- Carries one side of a light toy cart that is pulled, not driven, by a small walking figure.
- Runs on a 6 mm beech dowel, whose centre should be 33 to 40 mm above the floor.
- A loose disc, 14 mm across, stands on each side of the wheel. The space between them is set at assembly.
- Load: about 1 N, with a doll in the cart.
- The figure's foot can push only about 0.22 N, so two wheels together should drag far less than that. Take the friction of wood on wood as 0.4.
- It should look like a spoked rickshaw wheel.
- Tables and smooth floors, dry. 4,000 a year.

Drag falls as the wheel grows against its axle. At 72 mm across, 1 N gives 0.4 × 1 × 3/36 = 0.03 N at the rim, or 0.07 N for the pair, under a third of what the foot can push. The dowel's centre is then 36 mm above the floor.

The wheel is laser-cut from 4 mm plywood and runs straight on the wood, with a bore of 6.5 mm. So thin a wheel would wobble on that play by itself; the discs on either side steady it.

Ten drop-shaped openings leave the spokes. The openings start 10 mm from the centre, so the 14 mm discs bear on solid wood. The spokes are narrowest there, at 3.8 mm. Outside the openings a rim of 8 mm remains below the tread, which has 36 notches, each 1.4 mm deep.

The part in build123d (millimetres):

```python
"""Wheel."""

import math
from build123d import *

SIDES = (1, -1)  # left, right
T = 4
RUNNING_D = 6.5  # bore, to run on the 6 mm dowel
WHEEL_D = 72
TREADS, TREAD_W, TREAD_DEPTH = 36, 3, 1.4
SPOKES, SPOKE = 10, ((11.7, 0), 1.7, (23.5, 0), 3)


def drop(a, ra, b, rb):
    """Two circles and the tangents that join them."""
    a, b = Vector(a), Vector(b)
    along = (b - a).normalized()
    up, down = (along.rotate(Axis.Z, s * math.degrees(math.acos((ra - rb) / (b - a).length))) for s in SIDES)
    with BuildSketch() as outline:
        with BuildLine():
            Line(a + down * ra, b + down * rb)
            ThreePointArc(b + down * rb, b + along * rb, b + up * rb)
            Line(b + up * rb, a + up * ra)
            ThreePointArc(a + up * ra, a - along * ra, a + down * ra)
        make_face()
    return outline.sketch


with BuildPart() as wheel:
    with BuildSketch():
        Circle(WHEEL_D / 2)
        with PolarLocations((WHEEL_D + TREAD_W) / 2 - TREAD_DEPTH, TREADS):
            Circle(TREAD_W / 2, mode=Mode.SUBTRACT)
        with PolarLocations(0, SPOKES):
            add(drop(*SPOKE), mode=Mode.SUBTRACT)
        Circle(RUNNING_D / 2, mode=Mode.SUBTRACT)
    extrude(amount=T)

result = wheel.part
```
